Half of a robot head's outer skin, from the middle plane to the left ear, is fixed to a neck housing inside the head and must come off for service. With the neck's upright axis and the tilt axis's height as datum (x left, y back, z up), the housing reaches to x = 38 and y = ±28, and takes two 2.9 mm tapping screws in its side at y = −19 and 1, z = 135; a decorative disc 58 mm across covers the ear at y = −18, z = 135. In front a glowing ring and a visor close the head, along an edge near (y, z) = (−93, 59), (−113, 145), (−89, 196) and (−15, 213); the head stays within 170 mm of width, holds live electronics, and is painted, 200 a year.

The skin is large, smooth and thin, and close to electronics, so it is moulded in flame-retardant PC-ABS with a 2.2 mm wall. The tool cost at 200 a year is still to be worked out.

The mould opens sideways, along x. Head and chin fall away from the middle plane, and the screw wells run the same way, so no slides are needed. The edges of the neck opening lean by about 3°, so that steel shuts on steel without rubbing.

Two wells run in from the ear to the housing's side and end in a 2.5 mm floor with a 3.4 mm hole. The screws clamp that floor straight to the housing, and the thin outer skin isn't bent. A raised round seat, 70 mm across, carries the ear disc, which hides both wells and the gate.

The neck opening clears the housing by 0.8 mm at its side and 3.5 mm or more in front and behind. A fine groove marks the jaw.

CAD program (CadQuery, mm):

```python
"""Head shell, left. Drawn where it stands on the robot: z counts from the floor, the tilt axis lies at z = 1397, and the neck's upright axis at x = 0, y = 8."""

import math
import cadquery as cq

BODY_Y = 8
DRAFT = 0.02
SHUT_OFF = 0.055
NECK_WIDE = 76
NECK_DEEP = 56
HEAD = [(1630, 9, -36, -14, 2.2, 0), (1626, 33, -69, 8, 2.3, 0), (1615, 56, -96, 32, 2.6, 0), (1597, 69, -115, 48, 3, 0), (1572, 73, -124, 58, 3.2, 0), (1545, 73, -126, 61, 3.2, 0), (1515, 71, -121, 57, 2.9, 0),
        (1488, 67, -116, 40, 2.8, 0), (1458, 61, -109, 27, 2.8, 0), (1434, 53, -102, 16, 2.8, 0), (1416, 41, -95, -8, 2.8, 0), (1405, 25, -78, -32, 2.6, 0)]
VISOR_EDGE = [(-130, 1414), (-88, 1418), (-88, 1459), (-94, 1510), (-108, 1545), (-102, 1574), (-84, 1596), (-48, 1609), (-10, 1613), (22, 1617), (50, 1640)]  # seen from the side
CHIN_EDGE = [(-130, 1404), (-88, 1419)]  # behind the light guide the edge starts more steeply, so that the head shells end bluntly under the chin
JAW_LINE = [(-72, 1410), (-62, 1452), (-62, 1497), (-40, 1506), (-22, 1486)]
HEAD_KNEE = 22  # so far from the middle, the head shells' front edge leans as a shut-off does
LIGHT_LINE = 3
HEAD_WALL = 2.2
EAR_Y = -10
EAR_Z = 1532
EAR_D = 70
EAR_X = 73.5


def outline(points):
    """A face through corners (u, v) or (u, v, radius)."""
    face = cq.Face.makeFromWires(cq.Wire.makePolygon([cq.Vector(p[0], p[1], 0) for p in points], close=True))
    for p in points:
        if len(p) > 2:
            corner = min(face.Vertices(), key=lambda v: math.dist(v.toTuple()[:2], p[:2]))
            face = face.fillet2D(p[2], [corner])
    return face


def even(rows, count):
    """Rows at even steps, on curves that pass through the given ones and never overshoot them."""
    steps = [math.hypot(b[0] - a[0], max(abs(v - u) for u, v in zip(a[1:], b[1:]))) for a, b in zip(rows, rows[1:])]
    rates = [[(v - u) / h for u, v in zip(a, b)] for a, b, h in zip(rows, rows[1:], steps)]
    slopes = [rates[0], *([2 * p * q / (p + q) if p * q > 0 else 0 for p, q in zip(a, b)] for a, b in zip(rates, rates[1:])), rates[-1]]
    out = []
    for i in range(count):
        s, k = i * sum(steps) / (count - 1), 0
        while k < len(steps) - 1 and s > steps[k]:
            s, k = s - steps[k], k + 1
        t, h = s / steps[k], steps[k]
        out.append([(1 + 2 * t) * (1 - t) ** 2 * a + t * (1 - t) ** 2 * h * p + t * t * (3 - 2 * t) * b + t * t * (t - 1) * h * q for a, b, p, q in zip(rows[k], rows[k + 1], slopes[k], slopes[k + 1])])
    return out


def oval(z, half, front, back, full, shift, count=28):
    """A section between an ellipse and a rectangle."""
    power = lambda v: math.copysign(abs(v) ** (2 / full), v)
    fine = [(power(math.sin(k * math.tau / 800)), power(math.cos(k * math.tau / 800))) for k in range(801)]
    run = [0]
    for a, b in zip(fine, fine[1:]):
        run.append(run[-1] + math.dist(a, b))
    points = []
    for k in range(count):
        s = run[-1] * (k + 0.5) / count
        i = sum(r <= s for r in run) - 1
        u, v = (a + (b - a) * (s - run[i]) / (run[i + 1] - run[i]) for a, b in zip(fine[i], fine[i + 1]))
        points.append(cq.Vector(shift + half * u, (front + back) / 2 + (back - front) / 2 * v, z))
    return cq.Wire.assembleEdges([cq.Edge.makeSpline(points, periodic=True, parameters=list(range(count + 1)))])


def flowing(rows, count=22):
    return cq.Workplane(obj=cq.Solid.makeLoft([oval(*row) for row in even(rows, count)]))


def within(rows, wall, inward):
    """The rows of the room behind a wall, closed at top and bottom. inward: how each column moves."""
    out = []
    for k, row in enumerate(rows):
        a, b = rows[max(k - 1, 0)], rows[min(k + 1, len(rows) - 1)]
        end = k in (0, len(rows) - 1)
        lean = lambda i: 0.5 if end else math.hypot(1, (b[i] - a[i]) / (b[0] - a[0]))
        z = row[0] + (wall if end else 0) * (-1 if k == 0 else 1)
        out.append((z, *(row[i] + wall * share * lean(i) for i, share in enumerate(inward, 1))))
    return out


OVAL_INWARD = (-1, 1, -1, 0, 0)
EAR_SCREWS = [(y, EAR_Z) for y in (-19, 1)]


def head_skin(wall=0.0):
    """The chin has a slight keel, for draft."""
    rows = within(HEAD, wall, OVAL_INWARD) if wall else HEAD
    keel = rows[-1][0] + 0.1
    room = (
        cq.Workplane("XZ")
        .polyline([(-100, keel + 100 * DRAFT), (0, keel), (100, keel + 100 * DRAFT), (100, 1700), (-100, 1700)])
        .close()
        .extrude(200, both=True)
    )
    return flowing(rows, 30).intersect(room)


def visor_zone(back):
    """What lies before the visor's edge, seen from the side. Behind the edge it is widest in the middle, for draft, and leans more where the head's parting crosses crown and chin."""
    edge = [(y, z, 6 if k == 1 else 30) for k, (y, z) in enumerate(CHIN_EDGE + VISOR_EDGE[2:])]
    middle = outline([edge[0][:2], *edge[1:-1], edge[-1][:2], (-150, edge[-1][1]), (-150, edge[0][1])])
    shift = back + DRAFT * (EAR_X - HEAD_KNEE)
    knee = middle.moved(cq.Location(cq.Plane.named("YZ", origin=(HEAD_KNEE, shift, -shift))))
    inner = cq.Solid.extrudeLinear(knee, cq.Vector(-1, SHUT_OFF, -SHUT_OFF) * HEAD_KNEE)
    outer = cq.Solid.extrudeLinear(knee, cq.Vector(1, -DRAFT, DRAFT) * 80)
    return cq.Workplane(obj=inner).union(cq.Workplane(obj=outer))


def ear_boss(wall=0.0):
    foot, rim, top = EAR_D / 2 + 2 - wall, EAR_D / 2 - wall, EAR_X - wall
    slant = math.hypot(foot - rim, top - 50)
    return (
        cq.Workplane("XY", origin=(0, EAR_Y, EAR_Z))
        .polyline([
            (50, 0),
            (50, foot),
            (top - 1.5 * (top - 50) / slant, rim + 1.5 * (foot - rim) / slant),
            (top, rim - 1.5),
            (top, 0),
        ])
        .close()
        .revolve(360, (0, 0, 0), (1, 0, 0))
    )


def ear_wells(wall=0.0):
    """Sunk from the ear to the neck housing. They widen with the draft."""
    r, x = 3.1 + wall, NECK_WIDE / 2 + (0 if wall else 2.5)
    wells = [cq.Solid.makeCone(r, r + DRAFT * 60, 60, cq.Vector(x, BODY_Y + y, z), cq.Vector(1, 0, 0)) for y, z in EAR_SCREWS]
    return cq.Workplane(obj=cq.Compound.makeCompound(wells))


def neck_opening():
    half, deep = NECK_WIDE / 2 + 0.8, NECK_DEEP / 2 + 3.5
    wide = deep + SHUT_OFF * (half + 9)
    return (
        cq.Workplane("XY", origin=(0, 0, 1300))
        .polyline([(-9, BODY_Y - wide), (half, BODY_Y - deep), (half, BODY_Y + deep), (-9, BODY_Y + wide)])
        .close()
        .extrude(EAR_Z - 8 - 1300)
        .edges("|Z")
        .edges(">X")
        .fillet(2)
    )


def left_head_shell():
    groove = cq.Workplane("YZ", origin=(30, 0, 0)).polyline(JAW_LINE).offset2D(0.6).extrude(60).cut(head_skin(0.5))
    half_space = cq.Workplane("XY").box(99.9, 250, 400, centered=False).translate((0.1, -150, 1300))
    room = head_skin(HEAD_WALL).union(ear_boss(HEAD_WALL)).cut(ear_wells(1.6))
    screw_holes = (
        cq.Workplane("YZ", origin=(NECK_WIDE / 2 - 0.2, BODY_Y, 0))
        .pushPoints(EAR_SCREWS)
        .circle(3.4 / 2)
        .extrude(2.5 + 0.4)
    )
    return (
        head_skin()
        .union(ear_boss())
        .intersect(half_space)
        .cut(room)
        .cut(visor_zone(LIGHT_LINE))
        .cut(groove)
        .cut(neck_opening())
        .cut(ear_wells())
        .cut(screw_holes)
    )


result = left_head_shell()
```
